This is the turning half of a hand coffee mill's burrs. It turns clockwise, seen from above. Heights are from its lower edge.

It works inside a fixed steel ring whose bore has a 20° half-angle. The bore is 32 mm across at the outlet, narrows to 26.2 at 8 mm up, then opens into a wide mouth. It has 36 saw teeth. The cone rises until the two touch, outlet edges level, and drops 3 mm for the coarsest grind.

- Crack whole beans, about 11 × 8 × 5 mm, draw them down and grind them so that the gap alone sizes the grounds.
- Fit a 7.97 mm shaft that steps up to 9.97 at 19.8, with a 0.6 root radius.
- Take a 3 × 16 mm spring pin across the shaft, at −3.5.
- At the coarsest setting, meet a fixed bar at −7 as the end stop. A screw's end face lies at −7.5.
- Carry 5 N m and 120 N downward, in contact with coffee.
- 200 a year.

The ring fixes the working taper: 20°, and 32 mm across at the base. The cone is 19 mm high, just short of the shaft's step. Five flutes cut with a 12 mm round section take whole beans. They lean, so that turning draws beans down, and run out 4 to 5 mm above the base, where only fine teeth remain.

There are 35 fine teeth against the ring's 36, so they never all meet at once. Their grooves are 0.85 mm deep 10 mm up and fade to 0.05 mm at the outlet, which leaves the gap to size the grounds. The roots are round, for strength in hard steel.

A hub, 16 mm across and 7 mm long, takes the pin over its full length and ends at −7 as the stop. At 5 N m each side of the hub takes about 420 N on 3 × 4 mm, or 35 MPa. The cone is 420 stainless, turned, milled, hardened, then ground in the bore and on the lands.

CAD program (FreeCAD, mm):

```python
"""Cone burr."""

import FreeCAD as App
import Part
from FreeCAD import Vector
from math import cos, radians, sin, sqrt, tan

BURR_R = 16
TAPER = 20
SLOPE = tan(radians(TAPER))
CONE_TEETH = 35
TOOTH_H, TOOTH_DEPTH, OUTLET_DEPTH = 10, 0.85, 0.05  # their grooves fade toward the outlet, so that the gap alone sizes the grounds
ROOT_R, TOOTH_BACK, TOOTH_TWIST = 0.75, 30, 4  # the two sets twist against each other, and shear downward
CONE_H, CONE_HUB_D, CONE_HUB_H, CONE_HUB_ROOT = 19, 16, 7, 0.6
CONE = [(BURR_R - CONE_H * SLOPE, CONE_H), (BURR_R, 0)]
FLUTES, FLUTE_D, FLUTE_TOP, FLUTE_RUN = 5, 12, (12, 0, CONE_H), (6, 10.5, -15)  # they lean, to draw beans down
FLUTE_LAP = 1  # height of the flat along a flute's sides
CROSS_PIN_D = 3
FOOT_D = 8


def root_line():
    """The centre of a fine groove's round root, at the outlet and at its top."""
    r = BURR_R - TOOTH_H * SLOPE + ROOT_R - TOOTH_DEPTH
    twist = radians(-TOOTH_TWIST)
    top = Vector(r * cos(twist), r * sin(twist), TOOTH_H)
    return Vector(BURR_R + ROOT_R - OUTLET_DEPTH, 0, 0), top


def tooth_back():
    """The way in which a tooth's back rises from the root."""
    angle = radians(TOOTH_BACK - TOOTH_TWIST)
    return Vector(sin(angle), -cos(angle), 0)


def saw_groove():
    """The room between two saw teeth: a steep cutting face, a round root and a sloping back."""
    outlet, top = root_line()
    run = outlet - top
    face = Vector(run.x, run.y, 0).normalize()
    triangle = Part.makePolygon([top, top + tooth_back() * 3, top + face * 3, top])
    room = Part.Face(triangle).makeOffset2D(ROOT_R)
    slanted = room.extrude(run)
    return room.extrude(Vector(0, 0, 4)).fuse(slanted).removeSplitter()


def polar_array(shape, count):
    """Copies of a shape, evenly spaced about the burr's axis."""
    return [shape.rotated(Vector(0, 0, 0), Vector(0, 0, 1), i * 360 / count) for i in range(count)]


run = Vector(*FLUTE_RUN)
lap = Vector(run.x, run.y, 0) * (FLUTE_LAP / -run.z)
along = Vector(lap).normalize() * (FLUTE_D / 2)
side = Vector(-along.y, along.x, 0)
start = Vector(*FLUTE_TOP) - lap * 0.5
end = Vector(*FLUTE_TOP) + lap * 0.5
slot = Part.Wire([
    Part.LineSegment(start - side, end - side).toShape(),
    Part.Arc(end - side, end + along, end + side).toShape(),
    Part.LineSegment(end + side, start + side).toShape(),
    Part.Arc(start + side, start - along, start - side).toShape(),
])
flute = Part.Face(slot).extrude(run)

grooves = polar_array(saw_groove(), CONE_TEETH)
flutes = polar_array(flute, FLUTES)
cross_pin = Part.makeCylinder(
    CROSS_PIN_D / 2, 2 * BURR_R, Vector(-BURR_R, 0, -CONE_HUB_H / 2), Vector(1, 0, 0)
)

hub_r = CONE_HUB_D / 2
root_mid = CONE_HUB_ROOT * (1 - sqrt(0.5))
root_start = Vector(hub_r + CONE_HUB_ROOT, 0, 0)
root_end = Vector(hub_r, 0, -CONE_HUB_ROOT)
outline = Part.makePolygon([
    root_end,
    Vector(hub_r, 0, -CONE_HUB_H),
    Vector(FOOT_D / 2, 0, -CONE_HUB_H),
    Vector(FOOT_D / 2, 0, CONE_H),
    Vector(CONE[0][0], 0, CONE[0][1]),
    Vector(CONE[1][0], 0, CONE[1][1]),
    root_start,
])
hub_root = Part.Arc(root_start, Vector(hub_r + root_mid, 0, -root_mid), root_end).toShape()
profile = Part.Face(Part.Wire(outline.Edges + [hub_root]))

# the seam of the cone lies where a groove and a flute cut it away
cone = profile.revolve(Vector(0, 0, 0), Vector(0, 0, 1), 360)
cone = cone.rotated(Vector(0, 0, 0), Vector(0, 0, 1), 2 * 360 / CONE_TEETH)
cone = cone.cut(grooves).cut(flutes).cut(cross_pin).removeSplitter()

result = cone
Part.show(result)
```
